- Turns a pawl shaft when a small air cylinder moves a fork up or down.
- Datum: the shaft's axis.
- Shaft: 20 mm, with a 5 mm cross hole that slopes 30° from level, rising away from the fork, when the fork is at the top of its stroke. It has 2 mm of end play.
- Fork: a 12.5 mm gap with an 8 mm coiled spring pin across it. The pin moves on a vertical line 35 mm to one side of the shaft, from 20 mm above the axis to 20 mm below.
- The fork and its pin are already in place when this part is fitted.
- A beam lies 40 mm above the axis.
- Force: 250 N along the fork, both ways.
- Dusty, with a stroke at every pallet.
- Make 24 a year.

The pin runs straight while the lever swings 60°, so its distance from the shaft changes from 40 mm at the ends to 35 mm in the middle. A slot takes up that change. It is open at the tip and flared, because the lever has to slide onto a pin that is already fixed.

The slot is 8.8 mm wide and ends 29.6 mm from the axis, at least 1 mm short of the pin at mid-stroke. Between the fork's legs no hole holds the spring pin, and it can swell toward its free size, 8.3 to 8.6 mm. A slot of 8.2 mm would be up to 0.4 mm too narrow: the lever might not go on, or might jam. At 8.8 mm the pin has 0.2 to 0.8 mm of play, which lets the lever turn by 1.3° at most.

At the ends the pin presses with 250 N / cos 30° = 290 N. It touches the slot's flat flank on a line 10 mm long, with about 520 MPa if the pin is taken as solid. S355 begins to yield under such a line at about 1.67 x 355 = 590 MPa, so it holds, with little to spare.

The lever is laser cut from 10 mm S355, and its bore is reamed. The thickness leaves 2.5 mm in the fork, more than the shaft's end play. A 5 mm pin through the hub fixes it to the shaft. The tip stays about 6 mm below the beam.

The model, in build123d:

```python
"""Release lever."""

from functools import cache
from math import asin, atan2, cos, degrees, dist, hypot, pi, radians, sin, tan
from build123d import *

X = (1, 0, 0)
Y = (0, 1, 0)
Z = (0, 0, 1)
LEAD_IN = 0.5
ROD_U = -15
PAWL_U = 20
PAWL_SHAFT_D = 20
CROSS_PIN_AT = 30
LEVER_PIN = (5, 32)
RELEASE_STROKE = 40
LEVER_T = 10
RELEASE_ARM = PAWL_U - ROD_U
PAWL_SWING = 2 * degrees(atan2(RELEASE_STROKE / 2, RELEASE_ARM))
LEVER_AT, LEVER_SLOT = 180 - PAWL_SWING / 2, 8.8  # clears the fork's spring pin at its free size, up to 8.6


def at(p, z=Z, x=None):
    return Location(Plane(tuple(p), x_dir=x or (X if abs(z[0]) < 0.9 else Y), z_dir=z))


def outline(points):
    """A face through corners (x, y) or (x, y, radius)."""
    spots, corners = [Vector(p[0], p[1]) for p in points], []
    for i, p in enumerate(spots):
        r = points[i][2] if len(points[i]) > 2 else 0
        a, b = (spots[i - 1] - p).normalized(), (spots[(i + 1) % len(spots)] - p).normalized()
        half = radians(a.get_angle(b)) / 2
        corners.append((p + a * (r / tan(half)), p + (a + b).normalized() * (r / sin(half) - r), p + b * (r / tan(half))) if r else (p,))
    edges = []
    for here, after in zip(corners, corners[1:] + corners[:1]):
        edges += [Edge.make_three_point_arc(*here)] if len(here) > 1 else []
        edges += [Edge.make_line(here[-1], after[0])] if (here[-1] - after[0]).length > 1e-6 else []
    return Face(Wire(edges))


def link_face(a, ra, b, rb):
    """The web between two round bosses."""
    way, lean = atan2(b[1] - a[1], b[0] - a[0]), pi / 2 - asin((ra - rb) / dist(a, b))
    return outline([(c[0] + r * cos(way + s * lean), c[1] + r * sin(way + s * lean)) for c, r, s in ((a, ra, -1), (b, rb, -1), (b, rb, 1), (a, ra, 1))])


def pegs(d, points, along, length, mode=Mode.ADD):
    with Locations(*[at(p, along) for p in points]):
        Cylinder(d / 2, length, align=(Align.CENTER, Align.CENTER, Align.MIN), mode=mode)


def holes(d, points, along, depth):
    pegs(d, points, along, depth, Mode.SUBTRACT)


def spin(profile, place=Location(), mode=Mode.ADD):
    """Revolves (radius, z) corners about the z axis of place."""
    revolve(place * (Plane.XZ * outline(profile)), Axis.Z.located(place), mode=mode)


def lead_in(d, points, z):
    """A chamfer at the upper mouth of holes along z."""
    for x, y in points:
        spin([(0, 0), (d / 2 + LEAD_IN, 0), (d / 2 - LEAD_IN, -2 * LEAD_IN), (0, -2 * LEAD_IN)], Pos(x, y, z), Mode.SUBTRACT)


def cross_hole(d, z):
    """For a cross pin, through a hub about z."""
    way = (cos(radians(CROSS_PIN_AT)), sin(radians(CROSS_PIN_AT)), 0)
    holes(d, [(-2 * PAWL_SHAFT_D * way[0], -2 * PAWL_SHAFT_D * way[1], z)], way, 4 * PAWL_SHAFT_D)


@cache
def make_release_lever():
    """Its slot is open at the tip, and slides onto the pin that is already in the fork. The shaft's axis is z, and y is up; the fork is at the top of its stroke"""
    inner, outer, half = RELEASE_ARM - 1, hypot(RELEASE_ARM, RELEASE_STROKE / 2) + 1, LEVER_SLOT / 2
    tip = Rot(0, 0, LEVER_AT) * Pos(outer, 0)
    flank = [(inner - outer - half, half, half), (9, half), (14, half + 2)]
    with BuildPart() as p:
        with BuildSketch():
            Circle(18)
            with Locations(tip):
                Circle(13)
            add(link_face((0, 0), 18, tuple(tip.position)[:2], 13))
            Circle(PAWL_SHAFT_D / 2, mode=Mode.SUBTRACT)
            add(tip * outline([(c[0], -c[1], *c[2:]) for c in flank] + flank[::-1]), mode=Mode.SUBTRACT)
        extrude(amount=LEVER_T)
        lead_in(PAWL_SHAFT_D, [(0, 0)], LEVER_T)
        cross_hole(LEVER_PIN[0], LEVER_T / 2)
    return p.part


result = make_release_lever()
```
